Track wheels turn on fixed 25 mm axles, in mud, at up to about 390 rpm. At each end of a wheel we need one ring that does three jobs: run the shaft seal, hold the bearing's inner ring in place, and keep stones and string off the seal.

Measured from the wheel's end face:
- The bearing lies 8 mm inside. Its inner ring is 33.6 mm across; the outer ring, which turns, begins right beside that.
- A 35 × 52 × 7 lip seal sits in front of it, in the wheel's 52 mm bore.
- The frame's inner face is 7 mm outside. An M12 bolt in the axle's end draws the frame against the ring.

The ring stands still with the axle. 1,680 a year.

One turned ring joins the three jobs: a sleeve with a rim. It is made from C45 hollow bar and chromed, because the seal's lip runs on it in dirty water.

The sleeve is 35 mm in diameter, the seal's size, and reaches 8 mm in, to the bearing. Its end is chamfered down to 32.6 mm, so it presses only on the 33.6 mm inner ring and never touches the turning one. The chamfer also guides the sleeve into the lip.

The rim is 62 mm across and covers the 52 mm bore by 5 mm all round. It starts 1 mm off the wheel's face, a narrow gap that keeps stones out without rubbing. It ends 7 mm out, against the frame, so the bolt's pull goes straight through the ring into the bearing.

The bore is 25.1 mm and slides onto the axle by hand.

The model, in OpenSCAD:

```openscad
// Dust cap. Drawn from the wheel's face. Its sleeve is the seal's track, and clamps the bearing's inner ring.

$fn = 96;

BEARING_BORE = 25;
SEAL_D = 35;
SEAL_SEAT = 8;
DUST_CAP_D = 62;
DUST_CAP_T = 7;

r = BEARING_BORE / 2 + 0.05;
sleeve = SEAL_D / 2;
rim = DUST_CAP_D / 2;

rotate_extrude()
    polygon([
        [r, -SEAL_SEAT],
        [sleeve - 1.2, -SEAL_SEAT],
        [sleeve, 1.2 - SEAL_SEAT],
        [sleeve, 1],
        [rim, 1],
        [rim, DUST_CAP_T - 1],
        [rim - 1, DUST_CAP_T],
        [r, DUST_CAP_T]
    ]);
```
